Each of the robot's two batteries needs a seat on the hull floor that stops it sliding on ramps and kerbs. The battery is 195 × 130 × 160 mm, weighs 10.3 kg and has 6 mm corner radii. Allow for 5 g sideways, about 505 N.

A bar across the top holds it down, pulled by two M6 rods that have to be anchored at floor level. From the battery's middle, the rods stand 10 mm toward one end and 76 mm to each side. The floor is 4 mm aluminium and can be welded. A cross beam on the floor begins 122 mm from the battery's middle, and the hull is 260 mm wide inside. Squads lift the battery out by hand from above. Make 50 a year.

A flat ring does both jobs: its window locates the battery and its sides anchor the rods. It is laser-cut from 10 mm 6061-T6 and welded to the floor.

The window is 195.8 × 130.8 mm, so the battery drops in with 0.4 mm a side. Its 4 mm corners are tighter than the battery's 6 mm, so they don't touch. The ring stands 10 mm up the battery's side, enough to stop it sliding while the bar holds it down.

The ends are 10 mm wide, which keeps the ring 14 mm short of the cross beam. The long sides are 19.6 mm wide because the rods go there, leaving 7.6 mm of metal between thread and window. The M6 threads run through all 10 mm, 1.7 times their diameter, which suits aluminium.

CAD program (build123d, mm):

```python
"""Battery frame."""

from build123d import *

BATTERY = (195, 130, 160)
BATTERY_ROD_X, BATTERY_ROD_Y = -10, 76  # from the battery's middle; the 10 keeps the rods clear of the actuators that lift the robot's arm, which sink toward them as it comes down
DOWN = (Align.CENTER, Align.CENTER, Align.MAX)
WAYS = {"+z": (0, 0, 0), "-z": (180, 0, 0), "+y": (-90, 0, 0), "-y": (90, 0, 0), "+x": (0, 90, 0), "-x": (0, -90, 0)}
SIDES = (1, -1)  # left, right


def at(x=0, y=0, z=0, way="+z", spin=0):
    """A place whose z axis points the given way."""
    return Location((x, y, z), WAYS[way]) * Rot(0, 0, spin)


def outline(points, plane=Plane.XY):
    """A sketch through corners (x, y) or rounded corners (x, y, radius)."""
    with BuildSketch(plane, mode=Mode.PRIVATE) as sketch:
        with BuildLine():
            Polyline(*[p[:2] for p in points], close=True)
        make_face()
        for x, y, radius in (p for p in points if len(p) == 3):
            fillet(sketch.vertices().sort_by_distance((x, y, 0))[0], radius)
    return sketch.sketch


def plate(points, thick, plane=Plane.XY, mode=Mode.ADD):
    extrude(outline(points, plane), thick, dir=plane.z_dir, mode=mode)


def corners(x0, x1, y0, y1, radius=0):
    return [(x, y, radius) if radius else (x, y) for x, y in ((x0, y0), (x1, y0), (x1, y1), (x0, y1))]


def block(x0, x1, y0, y1, z0, z1, radius=0, mode=Mode.ADD):
    plate(corners(x0, x1, y0, y1, radius), z1 - z0, Plane.XY.offset(z0), mode)


def holes(d, points, depth, face=Location()):
    """Plain holes into a face whose z axis points out of the metal."""
    with Locations(*[face * Pos(*p) for p in points]):
        Cylinder(d / 2, depth, align=DOWN, mode=Mode.SUBTRACT)


def through(d, points, thick):
    holes(d, points, thick, at(z=thick))


x, y = BATTERY[0] / 2 + 0.4, BATTERY[1] / 2 + 0.4
with BuildPart() as frame:
    block(-x - 10, x + 10, -BATTERY_ROD_Y - 9, BATTERY_ROD_Y + 9, 0, 10, 8)
    block(-x, x, -y, y, 0, 10, 4, Mode.SUBTRACT)
    through(6, [(BATTERY_ROD_X, s * BATTERY_ROD_Y) for s in SIDES], 10)

result = frame.part
```
